A steel tail plate, 19 mm thick and 104 mm wide, is welded to an upright foot plate on the back of a welding gun. Between the tail's underside and the foot the angle is 70°. An air lock presses on the tail with up to 3.1 kN, square to it, 119 mm from the corner. A buffer on the underside can push back as hard.

This part stiffens the corner from below, on the centre line. Measured from the corner, the underside is free for 95 mm and the foot goes down 57 mm. Two screw heads, 16 mm across, sit on the foot 40 mm down, 22 mm to each side of the centre line. 300 a year.

Without a brace the corner weld would see 3,130 N × 119 mm = 372 N m, or about 59 MPa in the tail. A triangular gusset of S235, laser-cut and welded to both plates, moves the critical section outward.

It runs along the underside to 77 mm from the corner, clear of the buffer. At its end the lever is only 42 mm, and the tail alone sees 131 N m, or about 21 MPa. Down the foot it reaches 50 mm.

The plate is 12.7 mm thick. It passes between the two screw heads with 7.6 mm on each side, enough for the fillet weld. The inner corner is cut off, about 9 mm along the tail and 8 mm along the foot, to clear the weld between the plates. Both tips end blunt, 8 mm wide, so that the weld does not burn them away.

CAD program (build123d, mm):

```python
"""Tail gusset.

The origin is on the axis of the gun's main pivot, not at the corner of tail and foot, which lies at x = -227.9, y = -77.7.
The foot goes down toward -y; the tail runs toward -x, sloping 20 degrees down. The centre line is at z = 6.35, half the thickness.
"""

from math import cos, radians, sin, tan
from build123d import *

T_GUSSET = 12.7
T_MID = 15.88
T_THICK = 19.05
MOUNT_X = -182
PLATE_THICK = 30
BRACKET_ANGLE = 20


def uv(u, v, *more):
    a = radians(BRACKET_ANGLE)
    return (u * cos(a) - v * sin(a), u * sin(a) + v * cos(a), *more)


TAIL_V = 24
FOOT_X = MOUNT_X - PLATE_THICK - T_MID
TAIL_ROOT_U = (FOOT_X + (TAIL_V - T_THICK) * sin(radians(BRACKET_ANGLE))) / cos(radians(BRACKET_ANGLE))
GUSSET_OUTLINE = [(FOOT_X, -128, 0), (FOOT_X, -86, 0), uv(TAIL_ROOT_U - 9, TAIL_V - T_THICK, 0), uv(-318, TAIL_V - T_THICK, 0), uv(-318, TAIL_V - T_THICK - 8, 0), (FOOT_X - 8, -128, 0)]


def rounded_path(corners, closed):
    """Lines through corners (x, y, radius), with a tangent arc at each."""
    points, spans = [Vector(c[0], c[1]) for c in corners], []
    for k, p in enumerate(points):
        if (not closed and k in (0, len(points) - 1)) or not corners[k][2]:
            spans.append((p, None, p))
            continue
        a, b, r = (points[k - 1] - p).normalized(), (points[(k + 1) % len(points)] - p).normalized(), corners[k][2]
        half = radians(a.get_angle(b)) / 2
        spans.append((p + a * r / tan(half), p + (a + b).normalized() * (r / sin(half) - r), p + b * r / tan(half)))
    with BuildLine() as path:
        for span, following in zip(spans, spans[1:] + spans[:1] * closed + [None]):
            if span[1] is not None:
                ThreePointArc(*span)
            if following and (following[0] - span[2]).length > 1e-6:
                Line(span[2], following[0])
    return path.wire()


def outline(corners, z=0.0):
    """A sketch with rounded corners, at height z."""
    area = sum(a[0] * b[1] - b[0] * a[1] for a, b in zip(corners, corners[1:] + corners[:1]))
    with BuildSketch(Plane.XY.offset(z)) as sketch:
        make_face(rounded_path(corners if area > 0 else corners[::-1], True).edges())
    return sketch.sketch


with BuildPart() as plate:
    extrude(outline(GUSSET_OUTLINE), amount=T_GUSSET)

result = plate.part
```
